- Moving part of an air-piloted valve: pilot air pushes it open and a spring shuts it.
- Datum: open end of the valve block, closed by a flat plate with a 2 mm vent on the cylinder's axis; z runs inward.
- Block: cylinder 16 mm to z 13.2; guide 7 mm to z 24.2; then a 118 degree conical seat, 6.8 mm wide at z 26.7, round a 4.2 mm port.
- Pilot air, 4 to 6 bar, enters at the inner end of the cylinder. Supply air surrounds the nose.
- A rubber cone, 6.2 mm across, is cured onto the nose and closes the port.
- Stroke 2 mm, ending on the plate.
- Spring: 10.6 mm across, 11.4 mm long when shut, standing on the plate; 45 N shut, 64 N open.
- Sliding O-rings of 1.8 mm cord, 12.8 and 3.75 mm bore.
- 4,000 a year.

Two sliding seals and a seat on one axis make this a turned part. Piston, stem, ring grooves and nose are cut in one chucking, in brass C360, which runs well in a greased bore.

The piston is 15.94 mm across and the stem 6.94, each with 0.06 mm of play. Pilot air acts on 163 mm², or 65 N at 4 bar, against 45 N of spring at the seat.

The grooves leave 1.6 and 1.58 mm for the 1.8 mm cord. That squeezes the rings by 11 and 12%, enough to seal with little drag. The stem's core there is 3.84 mm; the 45 N that the spring sends through it to the seat loads it to only 4 MPa.

A pocket 11 mm wide and 9.4 mm deep takes the spring inside the piston, so it adds no length. The nose ends in a 2.6 mm neck and a 3.8 mm button, which lock the rubber on even if the bond fails. Only the rubber stops the closing stroke, so the spring takes up wear.

The model, in OpenSCAD:

```openscad
// Poppet. Its own z = 0 is the piston's open end, which lies 2 mm inside the block's open end when the valve is shut.
// BLOCK_Z0, SEAT_Z, POPPET_Z and seat_z() count from a plane 3.8 mm outside the block's open end.

$fn = 96;
eps = 0.01;

BLOCK_Z0 = 3.8;
CYLINDER_D = 16;
GUIDE_D = 7;
POPPET_PLAY = 0.06;
STROKE = 2;
SEAT_FACE_D = 6.8;
SEAT_Z = 30.5;
SEAT_ANGLE = 118;
PISTON_H = 10.4;
PISTON_RING_Z = 6.6;
SPRING_POCKET = [11, 9.4];  // diameter, depth
STEM_RING_Z = 15.4;
STEM_L = 18;
NOSE_D = 6.2;
NOSE_L = 23.6;
NECK_D = 2.6;
BUTTON_D = 3.8;
BUTTON_T = 0.7;
SEAL_SQUEEZE = 0.25;
POPPET_Z = BLOCK_Z0 + STROKE;
SLIDING_W = 2.4;
PISTON_GLAND = 1.6;
STEM_GLAND = 1.58;

// The height of the seat's cone at a diameter.
function seat_z(d) = SEAT_Z + (SEAT_FACE_D - d) / 2 / tan(SEAT_ANGLE / 2);

// The height of the free seal's cone over the nose's end, at a diameter.
function seal_top(d) = seat_z(d) + SEAL_SQUEEZE - POPPET_Z - NOSE_L;

PISTON_D = CYLINDER_D - POPPET_PLAY;
STEM_D = GUIDE_D - POPPET_PLAY;
POPPET_L = NOSE_L + seal_top(BUTTON_D);

// Half section, as [diameter, z]
POPPET_OUTLINE = [
    [0, 0],
    [PISTON_D - 0.6, 0], [PISTON_D, 0.3],
    [PISTON_D, PISTON_H - 0.3], [PISTON_D - 0.6, PISTON_H],
    [STEM_D, PISTON_H], [STEM_D, STEM_L],
    [NOSE_D, STEM_L + 1], [NOSE_D, NOSE_L],
    [BUTTON_D, NOSE_L], [BUTTON_D, POPPET_L],
    [0, POPPET_L]
];

// [root diameter, z0, z1]
POPPET_GROOVES = [
    [CYLINDER_D - 2 * PISTON_GLAND, PISTON_RING_Z - SLIDING_W / 2, PISTON_RING_Z + SLIDING_W / 2],
    [GUIDE_D - 2 * STEM_GLAND, STEM_RING_Z - SLIDING_W / 2, STEM_RING_Z + SLIDING_W / 2],
    [NECK_D, NOSE_L, POPPET_L - BUTTON_T]
];

// Half section of a ring.
module ring_section(outer, bore, z0, z1) {
    translate([bore / 2, z0])
        square([(outer - bore) / 2, z1 - z0]);
}

// Piston, stem and a nose with a button that keys the seal. Only the seal stops it, so the spring takes up tolerance and wear.
module poppet() {
    rotate_extrude()
        difference() {
            polygon([for (p = POPPET_OUTLINE) [p[0] / 2, p[1]]]);
            for (g = POPPET_GROOVES)
                ring_section(CYLINDER_D, g[0], g[1], g[2]);
            // Spring pocket
            translate([-eps, -eps])
                square([SPRING_POCKET[0] / 2 + eps, SPRING_POCKET[1] + eps]);
        }
}

poppet();
```
